- Holds 384 separate polypropylene wells flat in a single-use PCR plate; users look at the wells through its sides.
- Datum: the bench, under the plate's centre. Sizes in mm.
- Foot: 127.76 × 85.48, ±0.25; flange 2.41 high, at least 1.27 wide.
- Wells: 24 × 16 at 4.5, centred. Holes 3.5 across at heights 8.3 and 10.3, and 3.45 at 9.3. The wells' shoulders lie on the deck at both heights. Rims at 10.7, tips at 1.25.
- Cycler block inside: 111 × 75, top at 7.3.
- Gripper, on any side: 26 N; two pins 2.5 thick, 54 apart, 6.5 up, reaching 2.5 in to lift.
- Plates stack; tips stay 0.35 above the rims below.
- 8.1 N on a middle well must not land its tip. At 2,000 g on a flat carrier, tips may land.
- Corner A24 (right rear) is found by touch.
- Up to 105 °C; ethanol wipes.
- 2,000,000 a year.

Clear polycarbonate is stiff and keeps its shape at 105 °C. Injection moulding suits the volume, and the shape needs no slides.

The wells' shoulders set a 2.0 mm deck. I estimate that it sinks 0.14 mm/N at the middle, so 8.1 N gives 1.13 mm, short of the tip's 1.25; this is to be tested. Ribs have only 1 mm before they meet the block.

The skirt is 1.5 mm thick with 3° of draft. Its notches open upward, so the cavity steel can form them, and become 3.5 mm high windows under the deck for the pins.

For stacking, a ledge 0.5 mm up inside the foot lands on the deck below: 10.3 − 0.5 + 1.25 − 10.7 leaves the 0.35 mm asked for. The deck's edge has only a 0.2 mm radius, so that upright wall is left to locate the next foot.

The skirt is cut by 5.5 mm at A24. The flange below stays whole, which keeps the full footprint.

The model, in FreeCAD:

```python
"""Frame."""

import FreeCAD as App
import Part
from FreeCAD import Vector
import math

LENGTH, WIDTH = 127.76, 85.48
FLANGE_H = 2.41
FOOT_R = 2.0
FOOT_DRAFT = 2
FOOT_WALL = 1.8  # leaves 0.4 of play round the plate below in a stack
DECK_TOP = 10.3
DECK_T = 2.0  # bears the piercing of a foil without ribs, which would meet the cycler's block
DECK_UNDER = DECK_TOP - DECK_T
SET_IN = 2.2  # the deck's edge from the footprint
WALL = 1.5
SKIRT_DRAFT = 3
SKIRT_R = 1.8
CUT_CORNER = 5.5  # marks well A24; the flange runs on uncut below it
EDGE_R = 0.4
DECK_R = 0.2  # a crisp edge, which the foot of the plate above can't ride over
INSIDE_R, INSIDE_CUT = 0.9, 4.6  # the skirt's corners inside
NOTCH_PITCH = 54
NOTCH_W, NOTCH_H, NOTCH_DRAFT = 4.0, 5.5, 6  # width at the sill, height under the deck's edge
RECESS_W, RECESS_H, RECESS_DRAFT = 4.5, 7.0, 2
RECESS_DEPTH = 0.25
COLUMNS, ROWS, PITCH = 24, 16, 4.5
RIM_H = 0.4
TIP_Z = 1.25  # over the bench, where ANSI/SLAS 2 asks for 1 or more
HOLE_D, WAIST_D = 3.5, 3.45  # the deck's hole at its faces and at its middle
WAIST_Z = DECK_TOP - DECK_T / 2
SEAL_ROOM = 0.35  # for films to 0.25 thick, and 0.1 for the tips to stray
LEDGE_H = TIP_Z - RIM_H - SEAL_ROOM
GRID = [Vector((column - (COLUMNS - 1) / 2) * PITCH, (row - (ROWS - 1) / 2) * PITCH, WAIST_Z)
        for column in range(COLUMNS) for row in range(ROWS)]
WALLS = [App.Placement(Vector(), App.Rotation(Vector(0, 0, 1), turn))
         * App.Placement(Vector(0, SET_IN - size / 2, DECK_TOP),
                         App.Rotation(Vector(1, 0, 0), 90 - SKIRT_DRAFT))
         for turn, size in ((0, WIDTH), (90, LENGTH), (180, WIDTH), (270, LENGTH))]


def lean(height, degrees):
    return height * math.tan(math.radians(degrees))


def rounded(points, radius):
    """A closed wire through points, with its corners rounded."""
    corners = []
    for i, point in enumerate(points):
        back = (points[i - 1] - point).normalize()
        ahead = (points[(i + 1) % len(points)] - point).normalize()
        half = back.getAngle(ahead) / 2
        reach = radius / math.tan(half)
        middle = point + (back + ahead).normalize() * (radius / math.sin(half) - radius)
        corners.append((point + back * reach, middle, point + ahead * reach))
    edges = []
    for i, (start, middle, end) in enumerate(corners):
        edges.append(Part.Arc(start, middle, end).toShape())
        edges.append(Part.LineSegment(end, corners[(i + 1) % len(corners)][0]).toShape())
    return Part.Wire(edges)


def plan(z, set_in, radius, cut=0):
    """The plate's outline at height z, set in from the footprint."""
    x, y = LENGTH / 2 - set_in, WIDTH / 2 - set_in
    points = [Vector(-x, -y, z), Vector(x, -y, z)]
    if cut:
        points += [Vector(x, y - cut, z), Vector(x - cut, y, z)]
    else:
        points.append(Vector(x, y, z))
    points.append(Vector(-x, y, z))
    return rounded(points, radius)


def tapered(z, height, draft, set_in, radius, cut=0):
    """A solid on the plate's outline at height z, whose sides all lean in by the draft."""
    inward = lean(height, draft)
    top_cut = cut - (2 - math.sqrt(2)) * inward if cut else 0
    return Part.makeLoft([plan(z, set_in, radius, cut),
                          plan(z + height, set_in + inward, radius - inward, top_cut)], True, True)


def edges_at(shape, z):
    """The level edges at height z."""
    return [e for e in shape.Edges if abs(e.CenterOfMass.z - z) < 0.001]


def notch(width, height, draft, depth):
    """A cutter for a wall that widens from its sill and runs out above the deck."""
    top = width / 2 + lean(height + 1, draft)
    outline = rounded([Vector(-width / 2, -height, 0), Vector(width / 2, -height, 0),
                       Vector(top, 1, 0), Vector(-top, 1, 0)], EDGE_R)
    return Part.Face(outline).extrude(Vector(0, 0, -depth))


def at_notches(shape):
    """Copies of a shape at the two notches of each wall."""
    return [shape.translated(Vector(x, 0, 0)).transformed(wall.toMatrix())
            for wall in WALLS for x in (-NOTCH_PITCH / 2, NOTCH_PITCH / 2)]


def frame_outside():
    flange = tapered(0, FLANGE_H, FOOT_DRAFT, 0, FOOT_R)
    set_in = SET_IN - lean(DECK_TOP - FLANGE_H, SKIRT_DRAFT)
    skirt = tapered(FLANGE_H, DECK_TOP - FLANGE_H, SKIRT_DRAFT, set_in, SKIRT_R, CUT_CORNER)
    body = flange.fuse(skirt).removeSplitter()
    body = body.makeFillet(EDGE_R, edges_at(body, FLANGE_H))
    body = body.makeFillet(DECK_R, edges_at(body, DECK_TOP))

    # The notches are as deep as the wall, so that they open as windows under the deck
    body = body.cut(at_notches(notch(NOTCH_W, NOTCH_H, NOTCH_DRAFT, WALL)))
    recess = notch(RECESS_W, RECESS_H, RECESS_DRAFT, RECESS_DEPTH)
    return body.cut([recess.transformed(wall.toMatrix()) for wall in WALLS])


def frame_inside():
    # The open underside, which clears the cycler's block
    ledge = tapered(0, LEDGE_H, FOOT_DRAFT, FOOT_WALL, INSIDE_R)
    ledge = ledge.makeFillet(DECK_R, edges_at(ledge, LEDGE_H))
    set_in = SET_IN - lean(DECK_TOP - LEDGE_H, SKIRT_DRAFT) + WALL / math.cos(math.radians(SKIRT_DRAFT))
    room = ledge.fuse(tapered(LEDGE_H, DECK_UNDER - LEDGE_H, SKIRT_DRAFT, set_in, INSIDE_R, INSIDE_CUT))
    room = room.removeSplitter()
    room = room.makeFillet(EDGE_R, edges_at(room, DECK_UNDER))

    # The fillet under the deck stops short of each window, where it would leave a feather edge
    block = Part.makeBox(NOTCH_W + 2, NOTCH_H, 1,
                         Vector(-(NOTCH_W + 2) / 2, -NOTCH_H / 2, -WALL - 1))
    above = Part.makeBox(LENGTH, WIDTH, 10, Vector(-LENGTH / 2, -WIDTH / 2, DECK_UNDER))
    return room.fuse(at_notches(block)).cut(above).removeSplitter()


outside, inside = frame_outside(), frame_inside()
hole = Part.makeCone(WAIST_D / 2, HOLE_D / 2, DECK_T / 2).fuse(
    Part.makeCone(WAIST_D / 2, HOLE_D / 2, DECK_T / 2, Vector(), Vector(0, 0, -1)))
frame = outside.cut(inside).cut(Part.makeCompound([hole.translated(place) for place in GRID]))

result = frame.removeSplitter()
Part.show(result)
```
